A pallet conveyor's chain returns upside down inside an aluminium rail 1,496 mm long, and this part carries it there, running dry at 5 to 40 °C. It lies in a channel 35 mm wide whose floor is open along the middle for 22 mm; measured up from that floor, the chain's acetal covers, 23.5 mm wide, pass with their faces at 5.9 mm and their pins at 14.9 mm, while dowels near the drive end limit the height to 14 mm. Two M3 screws at the idler end, one from each side, hold it lengthways, with axes 3.5 mm up and 1.5 mm outside the rail and tips 12 mm from the middle; the chain enters at the drive end at 4.6 m/min, sagging slightly, and puts about 12 N on the whole length, either end may project 30 mm, and 600 pieces are needed a year.

The covers need a low-friction bed without oil, so I use UHMW-PE. The section is constant and the year's need is 900 m, which suits an extruded profile; only the ends are milled and drilled.

The strip is 34.2 mm wide, 0.8 mm less than the channel, and bridges the open floor. Its trough is 25 mm wide, with its bed at 5.85 mm, just under the covers. Side walls up to 12 mm guide the covers and stay below the dowels.

Both ends slope at 30°. At the drive end this lifts sagging covers onto the bed.

From 20 to 40 °C the strip outgrows the rail by 1.5 m × 20 K × (0.2 − 0.023) mm/m K = 5.3 mm. It is therefore held only at the idler end, 6 mm from its tip, and grows toward the drive. Drag is small: 0.2 × 12 = 2.4 N. The two blind holes are 3.6 mm across and 6.5 mm deep, for screws that enter 5.1 mm.

The model, in OpenSCAD:

```openscad
// Return strip.

$fn = 96;

RAIL_W = 40;
RAIL_WALL = 2.5;
TOP_MOUTH = 25;
CHANNEL_W = RAIL_W - 2 * RAIL_WALL;
STRIP_L = 1500;  // pinned at the idler end, free to grow toward the drive
STRIP_PIN_AT = 6;
STRIP_PIN_HOLE = [3.6, 6.5];  // diameter, depth
STRIP_PLAY = 0.8;
STRIP_W = CHANNEL_W - STRIP_PLAY;
STRIP_CORNER_R = 1;
RETURN_RAMP_ANGLE = 30;
RETURN_RAMP_DROP = 8;
RETURN_RAMP_RUN = RETURN_RAMP_DROP / tan(RETURN_RAMP_ANGLE);
RETURN_T = 5.85;
RETURN_H = 12;
STRIP_SCREW_ZS = [6, 87];
eps = 0.01;

module section() {
    // Rounds the inner and the outer corners alike
    offset(r = STRIP_CORNER_R)
        offset(r = -2 * STRIP_CORNER_R)
            offset(delta = STRIP_CORNER_R)
                difference() {
                    translate([-STRIP_W / 2, 0])
                        square([STRIP_W, RETURN_H]);
                    translate([-TOP_MOUTH / 2, RETURN_T])
                        square([TOP_MOUTH, RETURN_H]);
                }
}

// The lead-in at both ends of a wear strip's running face.
module strip_ramps(top, run, drop) {
    slope = drop / run;
    ramp = [
        [-eps, top - drop - eps * slope],
        [run + eps / slope, top + eps],
        [-eps, top + eps]
    ];
    rotate([90, 0, 90])
        linear_extrude(STRIP_W + 2 * eps, center = true) {
            polygon(ramp);
            translate([STRIP_L, 0])
                mirror([1, 0])
                    polygon(ramp);
        }
}

module strip_pins(z) {
    hole_d = STRIP_PIN_HOLE[0];
    hole_depth = STRIP_PIN_HOLE[1];
    for (side = [-1, 1])
        translate([side * STRIP_W / 2, STRIP_PIN_AT, z])
            rotate([0, 90 * side, 0])
                translate([0, 0, -hole_depth])
                    cylinder(d = hole_d, h = hole_depth + eps);
}

// The covers slide back in this trough
difference() {
    translate([0, STRIP_L, 0])
        rotate([90, 0, 0])
            linear_extrude(STRIP_L)
                section();
    strip_ramps(RETURN_H, RETURN_RAMP_RUN, RETURN_RAMP_DROP);
    strip_pins(STRIP_SCREW_ZS[0] - RAIL_WALL);
}
```
